- Planet gear for a three-stage gearbox that drives a trolley wheel; three share the load in each stage, and one part serves all stages.
- Meshes with a 21-tooth sun and a 57-tooth ring, module 0.7, 20 degree pressure angle, 13.65 mm from the gearbox axis.
- Turns on a fixed, hardened 4 mm pin, which ends 0.9 mm inside one face of the gear.
- Faces beside it are 8.5 mm apart.
- Last stage: up to 342 N on the pin, at low speed. First stage: light load, about 5,900 rpm on the pin.
- Greased for life, sealed, no servicing.
- Number needed: 90,000 a year.

Ring and sun leave room for (57 - 21) / 2 = 18 teeth. At 90,000 a year I press and sinter the gear with its teeth finished, so no gear cutting is needed.

The 342 N on the pin splits into 171 N at each mesh. With sharp root corners the tooth would be 1.04 mm thick at its root, and a force at its tip would bend it there on a lever of 1.46 mm. On an 8 mm face that is 6 x 171 x 1.46 / (8 x 1.04 x 1.04) = 173 MPa, and cracks could start in the corners. So each corner has a radius of 0.2 mm. The tooth is then weakest a little higher, where it is 1.08 mm thick and the lever is 1.36 mm: 6 x 171 x 1.36 / (8 x 1.08 x 1.08) = 150 MPa, which hardened sintered steel carries at a rounded root. The tips of sun and ring pass the radius with at least 0.1 mm to spare. The 8 mm width leaves 0.5 mm of end play in all.

The root circle is only 10.85 mm, so a needle bearing 8 mm across would leave 1.4 mm of steel under the teeth. Instead the bore runs straight on the pin, ground to 4.03 mm after hardening. The pin fills 7.1 mm of the bore, so pressure there is 342 / (4 x 7.1) = 12 MPa, and oil held in the pores feeds the fast first stage. The teeth are thinned by 0.08 mm for backlash.

The model, in CadQuery:

```python
"""Planet."""

import math
import cadquery as cq

MODULE = 0.7
PLANET_TEETH = 18
BACKLASH = 0.08
ROOT_R = 0.2  # cracks could start in sharp corners between the teeth
GEAR_W = 8
PLANET_PIN = 4


def polar(r, angle):
    return r * math.cos(math.radians(angle)), r * math.sin(math.radians(angle))


def gear_outline(teeth, tip, root, extra):
    """Involute teeth of 20 degrees, the first on +X; extra is added to their thickness."""
    pitch = MODULE * teeth / 2
    base = pitch * math.cos(math.radians(20))
    involute = lambda r: math.tan(math.acos(min(base / r, 1))) - math.acos(min(base / r, 1))
    half = lambda r: math.degrees((math.pi * MODULE / 2 + extra) / (2 * pitch) + involute(pitch) - involute(r))
    mid = (base + tip) / 2
    outline = cq.Workplane("XY").moveTo(*polar(root, -half(base)))
    for k in range(teeth):
        a = 360 * k / teeth
        if k:
            outline = outline.lineTo(*polar(root, a - half(base)))
        outline = (
            outline.lineTo(*polar(base, a - half(base)))
            .threePointArc(polar(mid, a - half(mid)), polar(tip, a - half(tip)))
            .lineTo(*polar(tip, a + half(tip)))
            .threePointArc(polar(mid, a + half(mid)), polar(base, a + half(base)))
            .lineTo(*polar(root, a + half(base)))
        )
    return outline.close()


PLANET_BORE = PLANET_PIN + 0.03
PLANET_TIP = MODULE * (PLANET_TEETH / 2 + 1)
PLANET_ROOT = MODULE * (PLANET_TEETH / 2 - 1.25)

planet = (
    gear_outline(PLANET_TEETH, PLANET_TIP, PLANET_ROOT, -BACKLASH)
    .extrude(GEAR_W)
    .edges("|Z")
    .filter(lambda e: math.hypot(e.Center().x, e.Center().y) < PLANET_ROOT + 0.01)  # the root corners lie nearest the axis
    .fillet(ROOT_R)
)
planet = planet.cut(cq.Workplane("XY").circle(PLANET_BORE / 2).extrude(GEAR_W))

result = planet
```
